An empty drive bay at the front of a server case is closed by a perforated steel tray, and air drawn in through it has to be freed of dust. The filter lies flat against the tray's inside, which is 41.4 x 148.1 mm with 0.8 inside radii and sides 4.7 deep; the holes cover 37.4 x 140.3 in its middle. Air passes slowly and the filter carries no load. Each case has two bays, so 6,000 are needed a year.

Open-cell foam stops dust at low resistance and can be cut to a plain rectangle on a steel-rule die, the cheapest tool for this number.

The width is 39.8, the flat part of the tray between its bend radii, so the edges lie down instead of riding up the corners. The height is 145, a little short of the flat length, so the foam is not squeezed into a bulge when it is glued in. Both sizes overlap the hole field, by 1.2 at the sides and about 2 at the ends, so air cannot slip past the edge. At 3 thick the foam stays below the tray's sides.

The part in FreeCAD (millimetres):

```python
"""Bay filter."""

import FreeCAD as App
import Part
from FreeCAD import Vector

WALL = 25                                 # front face of the front wall
FILTER_T = 3
FILTER_H = 145
CAGE_Z = (10, 162.4)
BAY_W, BAY_T, BAY_FRONT = 43, 0.8, WALL - 1

width = BAY_W - 4 * BAY_T
result = Part.makeBox(
    width, FILTER_T, FILTER_H,
    Vector(-width / 2, BAY_FRONT + BAY_T, sum(CAGE_Z) / 2 - FILTER_H / 2),
)
Part.show(result)
```
